Between the elbow motor of a small robot arm and the elbow itself there are two belt stages. You're designing what turns between the two belts; we need one.

It sits on a 5 mm steel pin that turns in two 695 bearings. Call the near face of the first bearing zero; both belts lie on the negative side. The motor's GT2 belt, 6 mm wide, runs at -17.5 to -11.5 and comes from a 16-tooth pinion. The elbow's GT3 belt, also 6 mm wide, runs at -8 to -2 and goes to a 52-tooth wheel. Each stage should gear down a little over 3:1. The GT2 side has a round space of 36.6 mm, belt included. The GT3 belt pulls 48 N and the GT2 belt 22 N. Only the bearing's inner ring may be touched.

For the large wheel, 52 teeth give 3.25:1 from the motor. It is 32.6 mm over the tips and 34 mm with the belt on, so it fits the space. The small one has 16 teeth and gives 3.25:1 again to the elbow.

Both sets of teeth are one PETG print, so the torque of 0.37 N m passes without a key or screw. It is printed solid, with the teeth upright and in fine 0.15 mm layers, because tooth shape matters more here than speed. Under the small teeth 3.6 mm of wall remains round the pin.

The pin's hole runs right through and is reamed to 4.95 mm for a press fit. The steel pin then carries the bending beside the bearings. A flange lies between the two belts and another at the bearing end. The outer end is open, so the GT2 belt slides on last. A 7.5 mm neck meets only the inner ring.

CAD program (FreeCAD, mm):

```python
"""Step pulley. The motor's GT2 belt's wheel and the elbow's GT3 belt's pinion in one.

z runs toward the bearings; the near face of the first one, the brief's zero, lies at z = 48.
"""

import FreeCAD as App
import Part
from FreeCAD import Vector
from math import pi


class GT2:
    pitch, pitch_line, depth, groove_r, flange = 2, 0.254, 0.76, 0.6, 0.6


class GT3:
    pitch, pitch_line, depth, groove_r, flange = 3, 0.381, 1.14, 0.9, 1.3


BELT_W = 6
TRACK_W = BELT_W + 1
PINION_T = 16
STEP_T = 52
PIN_SEAT = 4.95
STEP_TRACK = 30
STEP_BEARINGS = (48, 54)
ELBOW_TRACK = 39.5


def peg(d, z0, z1):
    return Part.makeCylinder(d / 2, abs(z1 - z0), Vector(0, 0, min(z0, z1)))


def taper(d0, d1, z0, z1):
    """A cone of d0 at z0 and d1 at z1."""
    low, high = (d0, d1) if z0 < z1 else (d1, d0)
    return Part.makeCone(low / 2, high / 2, abs(z1 - z0), Vector(0, 0, min(z0, z1)))


def seat(d, mouth, floor, lead=0.4):
    """A bore with a lead-in chamfer."""
    chamfer = taper(d + 2 * lead, d, mouth, mouth + (lead if floor > mouth else -lead))
    return peg(d, mouth, floor).fuse(chamfer)


def tip_d(teeth, gt=GT2):
    return teeth * gt.pitch / pi - 2 * gt.pitch_line


def toothed_wheel(teeth, z0, z1, gt=GT2):
    groove_x = tip_d(teeth, gt) / 2 - gt.depth + gt.groove_r
    groove = Part.makeCylinder(gt.groove_r, z1 - z0, Vector(groove_x, 0, z0))
    grooves = [groove.rotated(Vector(0, 0, 0), Vector(0, 0, 1), i * 360 / teeth) for i in range(teeth)]
    return peg(tip_d(teeth, gt), z0, z1).cut(grooves)


def pulley_rim(teeth, track, width=TRACK_W, gt=GT2):
    """A printed pulley: the teeth; and beyond them a sloping flange."""
    far = track + width
    flange_d, slope = tip_d(teeth, gt) + 2 * gt.flange, gt.flange * 2 / 3
    return [
        toothed_wheel(teeth, track, far, gt),
        taper(tip_d(teeth, gt), flange_d, far, far + slope),
        peg(flange_d, far + slope, far + slope + 0.6),
    ]


parts = pulley_rim(STEP_T, STEP_TRACK)
parts.append(peg(tip_d(STEP_T) + 2 * GT2.flange, STEP_TRACK + TRACK_W + 1, ELBOW_TRACK))
parts += pulley_rim(PINION_T, ELBOW_TRACK, TRACK_W - 0.4, GT3)
parts.append(peg(7.5, ELBOW_TRACK, STEP_BEARINGS[0]))

pulley = parts[0].multiFuse(parts[1:]).removeSplitter()
pulley = pulley.cut(seat(PIN_SEAT, STEP_BEARINGS[0], STEP_TRACK, lead=0.3))

result = pulley.removeSplitter()
Part.show(result)
```
